- Latch under a valve lever, squeezed by gloved fingers. Datum: stem axis, heights from the valve's top face; x along the lever.
- Pivot: 6 mm pin at x 106.5, height 16, between cheeks 13.5 mm apart.
- Toothed plate: heights 0 to 3; notches from radius 54.5 to 61, 5.2 mm wide at the root, flaring 7.5° a side. The latch enters from below and must drop at least 1 mm clear.
- Lever's roof: underside at 26.5, available as a stop.
- Spring: 14 mm outside, 1.3 mm wire, 2.3 N/mm, 42 mm free; stands at x 170.5 under the roof, 34 mm long when latched.
- Fingers pull up around x 182, with at most 50 N. Nothing may hang below height -45.
- Load: 1.07 kN sideways at the notch.
- 20,000 a year.

The nose needs a hard skin, but the shape needs soft sheet. So DC01, 1.5 mm thick, is drawn first and carbonitrided 0.3 mm deep afterwards, then painted.

The trigger is a channel, open above and 13 mm wide, which runs between the cheeks with 0.25 mm a side. Towards the notch it narrows to an open U that matches the flare.

Squeezing turns it 12° and drops the nose about 4 mm below the teeth. Two horns meet the lever's roof and end the movement: the front one when latched, so the spring stays compressed by 8 mm, and the rear one when squeezed. The pull at the fingers is 16 to 41 N.

The spring is wider than the channel and stands on its side walls, in notches 11 mm long that keep it in place. Three shallow hollows mark where the fingers go.

With the full side load I estimate 420 to 600 MPa at nose and pivot. That leans on the hardened case and needs a proof test.

CAD program (FreeCAD, mm):

```python
"""Trigger."""

import math

import FreeCAD as App
import Part
from FreeCAD import Vector

LEVER_TOP = 30.5
LEVER_T = 4
ROOF_Z = LEVER_TOP - LEVER_T
PIVOT_X = 106.5
PIVOT_Z = 16
PIVOT_HOLE_D = 6.2
TRIGGER_T, TRIGGER_W, TRIGGER_R = 1.5, 13, 4
SQUEEZE, STOP_FROM, STOP_TO, SADDLE_Z = 12, 14, 18, 22.3  # horns before and behind the pivot meet the lever's roof, latched and squeezed
NOSE = [(54, -2.2, 4.8), (70, 1.8, 9), (82, 3.5, TRIGGER_W)]  # x, floor, width; an open U to its tip
TRIGGER_FLOOR = [(94, 2.5), (172, -18.5), (220, -33.5)]  # ends of the arcs that run on from the nose
FINGERS, FINGER_R, FINGER_DEPTH = (22, 40, 58), 45, 0.6  # hollows under the tail, measured from the floor's end
NOSE_EDGE = [(55.5, -50), (55.5, 6), (60.5, 5.3), (87, 17)]
WAIST_EDGE, NOTCH_LIPS = (121, 10), (-2.5, -5)
TAIL_EDGE = [(205, -15), (226, -26.5), (235, -34), (235, -50)]
SPRING_X = 170.5
SPRING_Z = -7.5
SPRING_NOTCH_W = 11


def rounded(points, radii):
    """A closed wire through the points, each corner rounded to its radius (0 leaves it sharp)."""
    corners = []
    for i, (point, radius) in enumerate(zip(points, radii)):
        before = (points[i - 1] - point).normalize()
        after = (points[(i + 1) % len(points)] - point).normalize()
        half = before.getAngle(after) / 2
        reach = radius / math.tan(half)
        middle = point + (before + after).normalize() * (radius / math.sin(half) - radius)
        corners.append((point + before * reach, middle, point + after * reach))

    edges = []
    for i, (start, middle, end) in enumerate(corners):
        if radii[i] > 0:
            edges.append(Part.Arc(start, middle, end).toShape())
        edges.append(Part.LineSegment(end, corners[(i + 1) % len(corners)][0]).toShape())
    return Part.Wire(edges)


def trigger_form(inset):
    """The trigger's outside (inset 0) or inside (inset TRIGGER_T), before it is trimmed."""
    def section(x, z, width):
        side = width / 2 - inset
        radius = min(TRIGGER_R, 0.48 * width) - inset
        points = [
            Vector(x, -side, z + inset),
            Vector(x, side, z + inset),
            Vector(x, side, z + 40),
            Vector(x, -side, z + 40),
        ]
        return rounded(points, [radius, radius, 0, 0])

    floor = []
    start, tangent = Vector(NOSE[-1][0], 0, NOSE[-1][1]), Vector(1, 0, 0)
    for x, z in TRIGGER_FLOOR:
        end = Vector(x, 0, z)
        chord = end - start
        length = chord.Length
        middle = start + (tangent * length + chord) * (length / (2 * (length + tangent.dot(chord))))
        arc = Part.Arc(start, middle, end).toShape()
        floor.append(arc)
        start, tangent = end, arc.tangentAt(arc.LastParameter)
    path = Part.Wire(floor)

    sections = [section(x, z, width) for x, z, width in NOSE]
    nose = Part.makeLoft(sections, True, False, False, 8)
    body = path.makePipeShell([sections[-1]], True, False)
    side = TRIGGER_W / 2 - inset
    profile = rounded(
        [Vector(0, 0, inset), Vector(0, -side, inset), Vector(0, -side, 40), Vector(0, 0, 40)],
        [0, TRIGGER_R - inset, 0, 0],
    )
    tail = Part.Face(profile).revolve(Vector(0, 0, 0), Vector(0, 0, 1), 360)
    tail.Placement = App.Placement(start, App.Rotation(Vector(1, 0, 0), tangent))
    form = nose.fuse(body).fuse(tail).removeSplitter()

    for back in FINGERS:
        arcs = list(floor)
        while back > arcs[-1].Length:
            back -= arcs.pop().Length
        arc = arcs[-1]
        along = arc.getParameterByLength(arc.Length - back)
        tangent = arc.tangentAt(along)
        up = Vector(-tangent.z, 0, tangent.x)
        centre = arc.valueAt(along) + up * (FINGER_DEPTH - FINGER_R)
        finger = Part.makeCylinder(
            FINGER_R + inset, 2 * TRIGGER_W, centre + Vector(0, TRIGGER_W, 0), Vector(0, -1, 0)
        )
        form = form.cut(finger)
    return form.removeSplitter()


horn = [(STOP_TO, ROOF_Z - 0.1), (STOP_FROM, ROOF_Z - 0.1), (STOP_FROM - 4, SADDLE_Z), (2, SADDLE_Z)]
pivot = Vector(PIVOT_X, 0, PIVOT_Z)
squeeze = App.Rotation(Vector(0, 1, 0), SQUEEZE)
front = [pivot + Vector(-x, 0, z - PIVOT_Z) for x, z in horn]
back = [pivot + squeeze.multVec(Vector(x, 0, z - PIVOT_Z)) for x, z in horn]
left, right = SPRING_X - SPRING_NOTCH_W / 2, SPRING_X + SPRING_NOTCH_W / 2
notch = [(left, NOTCH_LIPS[0]), (left, SPRING_Z), (right, SPRING_Z), (right, NOTCH_LIPS[1])]  # the spring's seat
outline = [
    *(Vector(x, 0, z) for x, z in NOSE_EDGE),
    *front,
    *reversed(back),
    *(Vector(x, 0, z) for x, z in [WAIST_EDGE, *notch, *TAIL_EDGE]),
]
side = Part.Face(rounded(outline, [0.8] * len(outline)))
side = side.translated(Vector(0, -TRIGGER_W, 0)).extrude(Vector(0, 2 * TRIGGER_W, 0))
side = side.cut(
    Part.makeCylinder(PIVOT_HOLE_D / 2, 2 * TRIGGER_W, pivot + Vector(0, TRIGGER_W, 0), Vector(0, -1, 0))
)
trigger = trigger_form(0).cut(trigger_form(TRIGGER_T)).common(side).removeSplitter()

result = trigger
Part.show(result)
```
